Each wheel of a 3 lb robot is driven by a 22 mm planetary gearmotor. This part joins the gearbox's face to the printed nylon body, sets the axle's height and takes the drive's reaction. Measured from the axle's line and the gearbox's face:

- Gearbox face: a 9.95 mm pilot, 2 mm long, and four M2 threads, 5 mm deep, on an 18 mm circle at 45°.
- Body: a slot, open at the top, 28.6 mm wide and 3.3 mm thick. Its floor is 14 mm below the axle; a lid closes it 14.5 mm above.
- The slot's outer wall is cut away only 5.5 mm to each side of the axle.
- Torque: 0.5 N m at peak. Side loads from the wheel should not rest on the screws.
- The drive must drop in and lift out as a unit. Six mounts a year.

The drive has to lift out without tools in tight places, so the mount is a loose plate that drops into the slot. It is 28 mm square and 3 mm thick. Standing on the slot's floor, it puts the axle at the right height by itself, and being square it fits in any of four positions.

The torque is small: 0.5 N m over four screws at 9 mm radius is 14 N each. What matters is a true hole, so the plate is laser cut from 7075-T6 and its 10 mm centre hole is reamed. The gearbox's pilot sits in it and takes the wheel's side load. A 0.3 mm lead-in on the gearbox's side helps it in.

The M2 heads would strike the slot's outer wall, so they are countersunk flush, 1.1 mm deep. An M2 x 6 screw then reaches 3 mm into the gearbox.

The part in CadQuery (millimetres):

```python
"""Gearmotor mount."""

import cadquery as cq

LEAD_IN = 0.3
M2_HOLE = 2.2
M2_HEAD = 4.48
GEAR_PCD = 18
GEAR_PILOT = 10
MOUNT_W, MOUNT_T = 28, 3

mount = (
    cq.Workplane("XY")
    .box(MOUNT_W, MOUNT_W, MOUNT_T, centered=(True, True, False))
    .edges("|Z")
    .fillet(1.5)
    # A hole with a chamfered mouth
    .faces("<Z")
    .workplane(origin=(0, 0, 0))
    .cskHole(GEAR_PILOT, GEAR_PILOT + 2 * LEAD_IN, 90)
    .faces(">Z")
    .workplane(origin=(0, 0, MOUNT_T))
    .polarArray(GEAR_PCD / 2, 45, 360, 4)
    .cskHole(M2_HOLE, M2_HEAD, 90)
)

result = mount
```
